On a press head, guide rods of 25 mm run in pairs, 90 mm apart, each through a rod lock and then through a flanged ball bushing above it. This part seats the two bushings on their locks. A lock's top is 120 x 64 mm, with the 64 mm along the line between the rods; four M8 screws run down through it, 48 mm and 22 mm from the rod's axis. A bushing's flange is 62 mm across, with four M5 screws on a 51 mm circle, each reaching 8 mm below it. The beams on either side leave 160 mm, centred on the pair. A closed lock can push up with 8.4 kN. The machines take 240 of these a year.

One plate over both locks, not one over each, carries both bushings, so their 90 mm comes from one set of drilled holes. The screws' 0.25 mm of play lets the bushings line up with the rods before they are tightened.

It is 120 x 154 mm, the outline of the two locks side by side, and leaves 3 mm to each beam. At 10 mm thick it gives the M5 screws their full 8 mm of thread. The rods pass through 28 mm holes with 1.5 mm all round, so only the bushings guide them.

The locks' own M8 screws go through 9 mm holes in the plate and clamp it down. A closed lock's push meets the plate right under the screw heads, 8.4 / 4 = 2.1 kN at each, so the plate is squeezed there and hardly bent. S355 plate is laser-cut, drilled in a jig for the bushings' sake, and zinc-plated.

The part in CadQuery (millimetres):

```python
"""Lock cap."""

from math import cos, radians, sin
import cadquery as cq

CLEAR = {4: 4.5, 5: 5.5, 6: 6.6, 8: 9, 10: 11, 12: 13.5, 16: 17.5}
BOTH = (-1, 1)  # front and rear, or left and right
GUIDE_D = 25
GUIDES = (220, 45)
BUSHING_PCD = 51
LOCK, LOCK_SCREWS, LOCK_CAP_T = (120, 64, 120), (48, 22), 10


def corners(x, y):
    return [(a * x, b * y) for a in BOTH for b in BOTH]


def ring(pcd, angles=(45, 135, 225, 315)):
    return [(pcd / 2 * cos(radians(a)), pcd / 2 * sin(radians(a))) for a in angles]


def within(centres, points):
    return [(cx + x, cy + y) for cx, cy in centres for x, y in points]


def slab(length, width, t, r=5):
    """A plate that stands on z = 0."""
    return (
        cq.Workplane("XY")
        .box(length, width, t, centered=(True, True, False))
        .edges("|Z")
        .fillet(r)
    )


def make_lock_cap():
    """Lies on two rod locks and carries their rods' bushings"""
    rods = [(0, s * GUIDES[1]) for s in BOTH]
    return (
        slab(LOCK[0], 2 * GUIDES[1] + LOCK[1], LOCK_CAP_T)
        .faces(">Z")
        .workplane(origin=(0, 0, LOCK_CAP_T))
        .tag("top")
        .pushPoints(rods)
        .hole(GUIDE_D + 3)
        .workplaneFromTagged("top")
        .pushPoints(within(rods, ring(BUSHING_PCD)))
        .hole(5)
        .workplaneFromTagged("top")
        .pushPoints(within(rods, corners(*LOCK_SCREWS)))
        .hole(CLEAR[8])
    )


result = make_lock_cap()
```
